When a pair of hair shears closes, a soft cap on the thumb ring meets a steel pad on the other ring. You are designing the metal piece that carries the cap.

Measure from the spot face on the thumb ring, 4.5 mm across. It has an M2.5 hole in its centre, and the thumb lies 3.6 mm behind the face. The pad stands 3.6 mm in front of it when the blades are fully shut. The cap is 4.1 mm across and 1.7 mm high; it is elastic, is pushed on by hand and must stay on through years of closing, yet come off when worn. The pad should meet the cap and never the metal. A hard squeeze brings 30 N straight down on it. Wet hair and disinfectant reach it. The piece must not work loose, and 5,000 are needed each year.

The gap is 3.6 mm and the cap takes 1.7 mm, so the collar is 1.9 mm high. At 4.3 mm across it supports the whole foot of the cap and still fits the spot face.

Above the collar is a neck 1.6 mm across and 0.5 mm high, then a barb of 2.2 mm that tapers back to 1.6 mm. The taper lets the cap push on, and the square shoulder below holds it. Barb and neck together are 1.0 mm high, which leaves 0.7 mm of soft material between steel and pad.

The M2.5 stud is 3.0 mm long and so stays clear of the thumb. It has a 2 mm relief under the collar and is locked with a drop of adhesive.

The whole piece is turned from 303 stainless bar in one chucking and left bright. A shallow groove runs round the collar.

CAD program (OpenSCAD, mm):

```openscad
// Bumper stem.

$fn = 96;

STUD = 2.5;
STUD_LENGTH = 3.0;
STUD_RELIEF = 0.9;
STUD_CHAMFER = 0.2;
GROOVE_DEPTH = 0.15;
GROOVE_R = 0.5;
COLLAR_GROOVE = 1.2;
WASHER_BORE = 2.0;
COLLAR_D = 4.3;
COLLAR_H = 1.9;
// the cap snaps over this
NECK_D = 1.6;
NECK_H = 0.5;
BARB_D = 2.2;
BARB_H = 0.5;

STUD_SIDE = [
    [0, -STUD_LENGTH],
    [STUD / 2 - STUD_CHAMFER, -STUD_LENGTH],
    [STUD / 2, STUD_CHAMFER - STUD_LENGTH],
    [STUD / 2, -STUD_RELIEF],
    [WASHER_BORE / 2, -STUD_RELIEF],
    [WASHER_BORE / 2, 0]
];
BARB = [
    [NECK_D / 2, 0],
    [NECK_D / 2, NECK_H],
    [BARB_D / 2, NECK_H],
    [BARB_D / 2, NECK_H + BARB_H / 2],
    [NECK_D / 2, NECK_H + BARB_H],
    [0, NECK_H + BARB_H]
];

module stem_profile() {
    polygon(concat(
        STUD_SIDE,
        [[COLLAR_D / 2, 0], [COLLAR_D / 2, COLLAR_H]],
        [for (p = BARB) p + [0, COLLAR_H]]
    ));
}

module groove_profile() {
    translate([COLLAR_D / 2 - GROOVE_DEPTH + GROOVE_R, COLLAR_GROOVE])
        circle(r = GROOVE_R);
}

rotate_extrude()
    difference() {
        stem_profile();
        groove_profile();
    }
```
